Spare cable ports in the end cap of an underwater housing need closing, 600 a year. The outside sees the sea at 1.0 MPa; the inside is dry.

Datum is the cap's outer face. The cap is 7 mm thick, anodised aluminium, with a 10.2 mm hole. Round the hole, in the face, is a groove from 12 to 15.8 mm across, 1.15 mm deep, with an O-ring of 1.5 mm cord. Inside goes an M10 × 1 nut, 3 mm thick and 13 mm across flats. The fitters use one slotted 13 mm socket for everything on the cap. The nearest neighbouring port is 18.4 mm away, and its fitting is 17 mm across. Ports may be opened again later for a cable.

I make it of the cap's own metal, anodised 6061, so that no couple forms in sea water. It is turned from bar, and the hexagon is milled after.

The round flange is 17 mm across and 3 mm thick. It covers the seal groove with 0.6 mm to spare all round and stays 1.4 mm from the next fitting. Above it, a 13 mm hexagon takes the fitters' socket. The whole head is 7 mm high, with its corners chamfered.

The stem is M10 × 1 and 12 mm long: 7 mm for the cap, 3 for the nut and 2 over. Under the head it is necked to 8.6 mm for 2 mm, so the thread can run out and the flange sits flat.

The sea pushes the plug inward onto the cap with 1.0 MPa × 113 mm² = about 110 N. The nut only has to hold it at the surface.

The part in build123d (millimetres):

```python
"""Blank plug."""

from build123d import *

PEN_D = 17
PEN_THREAD = 10
PEN_STEM = 12
PEN_FLATS, PEN_FLANGE_T = 13, 3  # heads and nuts take one slotted socket, which has room between the ports
PEN_CUP_D = 9
PEN_NECK_D = 8.6
PEN_NECK_L = 2
BLANK_HEAD = 7


def half_section(*points):
    """A closed outline of (radius, z) for a revolve; an item of three numbers is a point that an arc passes through."""
    with BuildSketch(Plane.XZ) as sketch:
        with BuildLine():
            last, through = points[0], None
            for point in [*points[1:], points[0]]:
                if len(point) == 3:
                    through = point[:2]
                    continue
                ThreePointArc(last, through, point) if through else Line(last, point)
                last, through = point, None
        make_face()
    return sketch.sketch


PEN_CROWN, PEN_CHAMFER, STEM_CHAMFER = PEN_FLATS / 2 - 0.3, 1.3, 0.7
head = BLANK_HEAD
bore = 0
cup = 0

with BuildPart() as fitting:
    revolve(half_section((0, head), (PEN_CROWN, head), (PEN_D / 2, head - PEN_CHAMFER), (PEN_D / 2, 0), (PEN_NECK_D / 2, 0), (PEN_NECK_D / 2, -PEN_NECK_L), (PEN_THREAD / 2, -PEN_NECK_L),
                         (PEN_THREAD / 2, STEM_CHAMFER - PEN_STEM), (PEN_THREAD / 2 - STEM_CHAMFER, -PEN_STEM), (0, -PEN_STEM)), axis=Axis.Z)
    with BuildSketch(Plane.XY.offset(PEN_FLANGE_T)):
        Circle(PEN_D)
        RegularPolygon(PEN_FLATS / 2, 6, major_radius=False, mode=Mode.SUBTRACT)
    extrude(amount=head, mode=Mode.SUBTRACT)
    if bore:
        with Locations((0, 0, head)):
            CounterBoreHole(bore / 2, PEN_CUP_D / 2, cup)

result = fitting.part
```
